A drone's battery is strapped to a flat plate and must neither slide nor rub on screw heads. Design what goes between.

The plate is 45 mm wide. Along it, y runs from the aircraft's centre, and the free flat length is from −90 to 90 mm. Four button heads stand on it at (±15.6, ±32.9), each 5.7 mm across and 1.65 mm high. The plate has openings that must stay open: two 19 mm holes at y = −57 and 61, and four slots across, 3.6 mm wide, at y = −25, −7, 11 and 29, with lengths of 21, 26, 26 and 21 mm.

The pack weighs up to 2 kg and presses with 110 N in a hard climb. Expect sun, dust and air up to 40 °C. The pad has to stay on the plate when the pack comes off. 5,000 a year.

Grip in sun and dust points to EPDM rubber, which weathers well. Self-adhesive strip keeps the pad on the plate without further fixings, and one stroke of a steel-rule die cuts the outline and all openings together.

Thickness comes from the screw heads. At 2 mm the rubber stands 0.35 mm above them, and 6.5 mm holes leave 0.4 mm round each head. The load hardly squeezes it: 110 N over about 5,700 mm² is 0.02 MPa.

The pad takes the plate's full 45 mm width and is 154 mm long, centred at y = 2, midway between the two round holes. Its corners are cut off at 11 by 10 mm. The holes and slots repeat the plate's at the same size.

CAD program (FreeCAD, mm):

```python
"""Battery pad."""

import math

import FreeCAD as App
import Part
from FreeCAD import Vector

MOTOR_X, MOTOR_Y = 163, 138
ARM_ANGLE = 35.5
ROTORS = {  # side in x, side in y, sense (1 is anticlockwise from above), angle of the inner blade
    "front left": (-1, -1, -1, 3),
    "front right": (1, -1, 1, 175),
    "rear right": (1, 1, -1, 176),
    "rear left": (-1, 1, 1, 5),
}
QUARTERS = [rotor[:2] for rotor in ROTORS.values()]
SIDES = (-1, 1)
ARM_INNER_SCREW = 181
BODY_W = 45
PAD_T, PAD_L, PAD_Y = 2, 154, 2
PAD_CORNER = (11, 10)
PAD_CORNER_R = 1
PAD_HOLE_D, PAD_HOLE_SPAN = 19, 118
PAD_SLOTS, PAD_SLOT_W, PAD_SLOT_PITCH = (21, 26, 26, 21), 3.6, 18
PAD_SCREW_D = 6.5


def on_arm(inward):
    """x and y of a point of the rear right arm."""
    angle = math.radians(ARM_ANGLE)
    return MOTOR_X - inward * math.cos(angle), MOTOR_Y - inward * math.sin(angle)


def four(x, y):
    return [(side * x, end * y) for side, end in QUARTERS]


INNER_HOLES = four(*on_arm(ARM_INNER_SCREW))


def both_sides(corners):
    return corners + [(-x, y) for x, y in reversed(corners)]


def both_ends(corners):
    return [(x, -y) for x, y in reversed(corners)] + corners


PAD_HOLES = [(0, PAD_Y + end * PAD_HOLE_SPAN / 2) for end in SIDES]
PAD_SLOT_ROWS = [(PAD_Y + (row - 1.5) * PAD_SLOT_PITCH, length) for row, length in enumerate(PAD_SLOTS)]
PAD_EDGE = both_sides([(x, PAD_Y + y) for x, y in both_ends([(BODY_W / 2, PAD_L / 2 - PAD_CORNER[1]), (BODY_W / 2 - PAD_CORNER[0], PAD_L / 2)])])


def slot(y, length, width):
    """A slot along x, centred on x = 0, with its overall length."""
    r = width / 2
    x = length / 2 - r
    edges = [
        Part.LineSegment(Vector(-x, y - r, 0), Vector(x, y - r, 0)).toShape(),
        Part.Arc(Vector(x, y - r, 0), Vector(x + r, y, 0), Vector(x, y + r, 0)).toShape(),
        Part.LineSegment(Vector(x, y + r, 0), Vector(-x, y + r, 0)).toShape(),
        Part.Arc(Vector(-x, y + r, 0), Vector(-x - r, y, 0), Vector(-x, y - r, 0)).toShape(),
    ]
    return Part.Face(Part.Wire(edges)).extrude(Vector(0, 0, PAD_T))


def pad_openings():
    """The holes and slots that go through both pad and top plate."""
    holes = [Part.makeCylinder(PAD_HOLE_D / 2, PAD_T, Vector(x, y, 0)) for x, y in PAD_HOLES]
    return holes + [slot(y, length, PAD_SLOT_W) for y, length in PAD_SLOT_ROWS]


points = [Vector(x, y, 0) for x, y in PAD_EDGE]
pad = Part.Face(Part.makePolygon(points + points[:1])).extrude(Vector(0, 0, PAD_T))
upright = [e for e in pad.Edges if e.BoundBox.ZLength > PAD_T / 2]
pad = pad.makeFillet(PAD_CORNER_R, upright)

screws = [Part.makeCylinder(PAD_SCREW_D / 2, PAD_T, Vector(x, y, 0)) for x, y in INNER_HOLES]
pad = pad.cut(pad_openings() + screws)

result = pad
Part.show(result)
```
